When the cover of our fused switch unit is open, one end of the steel box still holds live parts under their own guard. Please add a removable lid over that end, so that hands and loose wires stay out. It must insulate, and survive being pressed by a hand.

It rests on two brackets with M4 screws, 85 mm either side of the middle. Take the brackets' top as height zero, and measure lengths from the end face of the switch hood at that height. The screws are at 50.1 mm. Corner laps of the box end the space at 95.9 mm. The side walls are 183 mm apart.

With the cover shut, its latch comes down to 3.2 mm above zero at the far end. The box's catch stands above that end: from 11 mm above zero upward, it reaches in to 95.1 mm. The hood's top is 6 mm above zero. Screw heads on the guard below reach up to 20 mm below zero. The guard ends at 65.1 mm; beyond it the space is free down to the floor, 52.5 mm below zero. The air is dry, up to 40 °C. We build 3,000 units a year.

A flat insulating sheet does nearly all of this job, so I cut it from 1.5 mm vulcanised fibre. Fibre is tough enough to be pressed without cracking, and the dry air suits it. A steel-rule die is cheap enough for 3,000 a year.

The sheet is 181 mm wide, which leaves 1 mm to each side wall. It covers 95 mm, from just beside the hood to just short of the corner laps. At 1.5 mm thick it stays 1.7 mm under the latch.

Only two screws hold it, near the middle of its length. The far edge is therefore turned down in a lip, 33 mm deep below the sheet, which stiffens it across the box. The lip is bent hot over a form, with an inside radius of 3 mm, twice the thickness.

The 4.5 mm screw holes keep about 3 mm of fibre to the side edges.

The catch overhangs the sheet's far edge by 0.5 mm, so the lid doesn't lift straight out. With its screws undone, it is lifted 7 mm, slid 3 mm over the hood, and then lifted away.

The part in FreeCAD (millimetres):

```python
"""Barrier.

x = 0 is the sheet's edge beside the hood, 0.6 mm from the hood's end face; z = 0 is the brackets' top.
BARRIER_X, BARRIER_END and BRACKET_X count from the hinge end of the box.
"""

import math

import FreeCAD as App
import Part
from FreeCAD import Vector

M4_CLEAR = 4.5
BARRIER_X = 241.5
BARRIER_END = 336.5
BARRIER_W = 181
BARRIER_T = 1.5
BARRIER_LIP = 30
BRACKET_X, BRACKET_Y = 291, 85  # the barrier's screws


t = BARRIER_T
first = BARRIER_END - BARRIER_X - 3 * t
inner, outer = 2 * t, 3 * t  # radii of the bend
y0 = -BARRIER_W / 2
c = math.cos(math.radians(45))


def bend_point(radius):
    """Middle of the bend's arc of the given radius."""
    return Vector(first + radius * c, y0, -inner + radius * c)


p1 = Vector(0, y0, 0)
p2 = Vector(first, y0, 0)
p3 = Vector(first + inner, y0, -inner)
p4 = Vector(first + inner, y0, -inner - BARRIER_LIP)
p5 = Vector(first + outer, y0, -inner - BARRIER_LIP)
p6 = Vector(first + outer, y0, -inner)
p7 = Vector(first, y0, t)
p8 = Vector(0, y0, t)

section = Part.Wire([
    Part.LineSegment(p1, p2).toShape(),
    Part.Arc(p2, bend_point(inner), p3).toShape(),
    Part.LineSegment(p3, p4).toShape(),
    Part.LineSegment(p4, p5).toShape(),
    Part.LineSegment(p5, p6).toShape(),
    Part.Arc(p6, bend_point(outer), p7).toShape(),
    Part.LineSegment(p7, p8).toShape(),
    Part.LineSegment(p8, p1).toShape(),
])
barrier = Part.Face(section).extrude(Vector(0, BARRIER_W, 0))

for y in (-BRACKET_Y, BRACKET_Y):
    hole = Part.makeCylinder(M4_CLEAR / 2, 3 * t, Vector(BRACKET_X - BARRIER_X, y, -t))
    barrier = barrier.cut(hole)

result = barrier
Part.show(result)
```
